- Carries one rotor motor on top of a quadcopter's tubular arm.
- 800 a year.
- Datum: the motor's axis, x along the arm.
- Below: two clamps, each 5 mm long and 28 mm wide, centred at x = ±24. Each has M2.5 screws at y = ±11.
- Above: a motor base 36 mm across with four M3 threads on a 25 mm circle, at 45° to the arm. Its screws enter from below.
- The motor's shaft and a 7 mm retaining clip project 2.2 mm below the motor's face and turn.
- The arm tube's top lies 2.5 mm below the clamps' top face.
- Load: 14 N upward thrust, 0.45 N m peak torque. The motor must stay square to the arm.

The plate is a short beam between clamps 48 mm apart. At its middle, thrust gives 14 × 48 / 4 = 168 N mm. I choose 6061 sheet, 1.52 mm thick: with 29 mm of metal beside the centre hole, the stress is 15 MPa.

Stiffness matters more. Alone, the plate bends 14 × 48³ / (48 × 69,000 × 8.5) = 0.055 mm. Phenolic laminate of the same thickness, about a tenth as stiff, would move half a millimetre under a spinning rotor.

The outline is a 57 × 30 mm strip for the clamps merged with a 38 mm disc for the motor. Radii of 8 mm blend the two, so there is no sharp inner corner. A 9 mm centre hole leaves 1 mm round the turning clip.

Everything is one flat profile with plain holes, so it is laser-cut in one pass, tumbled and anodised.

The model, in CadQuery:

```python
"""Motor plate."""

from math import sqrt
import cadquery as cq

CLEAR = {2: 2.4, 2.5: 2.9, 3: 3.4}
CLAMP_X = 24
CLAMP_Y = 11
MOUNT_L, MOUNT_W, MOUNT_D = 57, 30, 38
MOUNT_T = 1.52
BEARING_D = 9
BASE_PCD = 25


def square(pitch):
    return [(i * pitch / 2, j * pitch / 2) for j in (-1, 1) for i in (-1, 1)]


def on_circle(d):
    return square(d / sqrt(2))


CLAMP_BOLTS = [(x, y) for x in (-CLAMP_X, CLAMP_X) for y in (-CLAMP_Y, CLAMP_Y)]

plate = (
    cq.Workplane("XY")
    .box(MOUNT_L, MOUNT_W, MOUNT_T, centered=(True, True, False))
    .edges("|Z")
    .fillet(4)
    .union(cq.Workplane("XY").circle(MOUNT_D / 2).extrude(MOUNT_T))
    .edges("|Z")
    .filter(lambda e: 5 < abs(e.Center().x) < MOUNT_D / 2)
    .fillet(8)
)

plate = (
    plate.faces(">Z")
    .workplane(origin=(0, 0, 0))
    .hole(BEARING_D)  # room for the shaft's clip
    .pushPoints(on_circle(BASE_PCD))
    .hole(CLEAR[3])
    .pushPoints(CLAMP_BOLTS)
    .hole(CLEAR[2.5])
)

result = plate
```
